The piston of a 125 mm bore air cylinder turns pressure into rod force and starts the cushion at both ends. 12,000 are needed yearly, for several strokes.

- Flat cover faces stand 88 apart; travel is 40.4.
- Measured inward from each cover face: a recess 41.5 across and 47.5 deep; in it a cushion lip, 39 free and 40 working, at 4. Cushioning starts 40 before the end.
- Incoming air emerges round that lip and must reach the piston's face.
- Rod: 31.96 across, end face 22 ahead of the piston's middle, tapped M16, O-ring 28 × 2.5.
- Screw M16 × 100 from behind, head 24 × 16, 30 engaged, preload 31 kN.
- Rim carries two lip seals 125 × 110 × 7, a guide ring 15 × 1.5 and a magnet strip 4.8 × 4.5.
- Proof pressure 15 bar.

Width follows from the room: 88 − 40.4 = 47.6. Solid, that would be a heavy disc, so I forge 6061 with a hollow in each face, leaving a 10 web, then heat treat and turn it. The hollows have 5° draft and 5 mm corners for the die.

A 40 mm boss stands 46 out from each face. Its tapered tip meets the lip 40 before the end and stops 1.5 short of the recess floor. The hub round it is set back 1, so air can get out at the end of the stroke.

The magnet lies under the guide ring, between the two seals, which saves width. The wall outside each seal groove is only 3.3 thick, so it slopes back by 0.5 and the solid rim takes the landing.

The screw's seat lies 48 behind the middle. It carries 31,000 / 225 = 138 MPa, about half the alloy's yield.

The part in build123d (millimetres):

```python
"""Piston."""

from math import radians, tan
from build123d import *

BORE, STROKE, ROD = 125, 40, 32
TRAVEL = STROKE + 0.4  # from stop to stop, as the stroke is sold +1/0
BARREL_L = 68 + STROKE
LEAD_L = 2  # lead-in of the rod's socket
SPIGOT_L = 10
SEAL_GROOVE = 8
PISTON_D, PISTON_W = BORE - 1, BARREL_L - 2 * SPIGOT_L - TRAVEL
WEB, DISH_INNER, DISH_OUTER, DISH_DRAFT, DISH_R = 10, 52, 98, 5, 5
CUSHION = 40
BOSS_D, BOSS_TIP_D, BOSS_LEAD, BOSS_END = 40, 38, 4, PISTON_W / 2 + CUSHION + 6  # cushion bosses
RIM_GAP = 0.5  # keeps the end stop off the wall of the seal groove
HUB_GAP = 1  # lets air from the cushion seal onto the face at the end of the stroke
PISTON_SEAL_D, PISTON_SEAL_Z = 110, 12
BAND_D = 121.9
BAND_W = 15
MAGNET_D = 112
MAGNET_W = 5
ROD_SEAT, SOCKET_LEAD_D, SCREW_SEAT, SCREW_HOLE, SCREW_BORE = 22, 33.4, -48, 17, 28


def slope(angle):
    return tan(radians(angle))


def turned(*outline):
    """A solid of revolution about z, from the corners (diameter, z) of its section."""
    with BuildPart() as solid:
        with BuildSketch(Plane.XZ):
            with BuildLine():
                Polyline([(d / 2, z) for d, z in outline], close=True)
            make_face()
        revolve(axis=Axis.Z)
    return solid.part


def ring(inner, outer, z, width):
    return turned((inner, z), (outer, z), (outer, z + width), (inner, z + width))


def stepped(start, *steps):
    """Cylinders in a row along z: each step is a diameter and the z at which it ends."""
    outline = [(0, start)]
    for d, end in steps:
        outline += [(d, outline[-1][1]), (d, end)]
    return turned(*outline, (0, outline[-1][1]))


def dish():
    """The hollow in each face of the piston."""
    with BuildPart() as hollow:
        lean, top = PISTON_W * slope(DISH_DRAFT), (WEB + PISTON_W) / 2
        add(turned((DISH_INNER - lean, top), (DISH_INNER, WEB / 2), (DISH_OUTER, WEB / 2), (DISH_OUTER + lean, top)))
        fillet(hollow.edges().filter_by(GeomType.CIRCLE).group_by(Axis.Z)[0], DISH_R)
    return hollow.part


with BuildPart() as piston:
    face, edge = PISTON_W / 2, PISTON_W / 2 - RIM_GAP
    add(turned((0, 0), (PISTON_D, 0), (PISTON_D, edge - 1), (PISTON_D - 2, edge), (PISTON_SEAL_D, face), (BOSS_D, face),
               (BOSS_D, BOSS_END - BOSS_LEAD), (BOSS_TIP_D, BOSS_END), (0, BOSS_END)))
    add(dish(), mode=Mode.SUBTRACT)
    add(ring(BOSS_D, DISH_INNER, PISTON_W / 2 - HUB_GAP, HUB_GAP), mode=Mode.SUBTRACT)
    add(ring(PISTON_SEAL_D, BORE, PISTON_SEAL_Z, SEAL_GROOVE), mode=Mode.SUBTRACT)
    add(ring(BAND_D, BORE, 0, BAND_W / 2), mode=Mode.SUBTRACT)
    add(ring(MAGNET_D, BORE, 0, MAGNET_W / 2), mode=Mode.SUBTRACT)
    mirror(about=Plane.XY)
    add(turned((0, ROD_SEAT), (ROD, ROD_SEAT), (ROD, BOSS_END - LEAD_L), (SOCKET_LEAD_D, BOSS_END), (0, BOSS_END)), mode=Mode.SUBTRACT)
    add(stepped(-BOSS_END, (SCREW_BORE, SCREW_SEAT), (SCREW_HOLE, ROD_SEAT)), mode=Mode.SUBTRACT)

result = piston.part
```
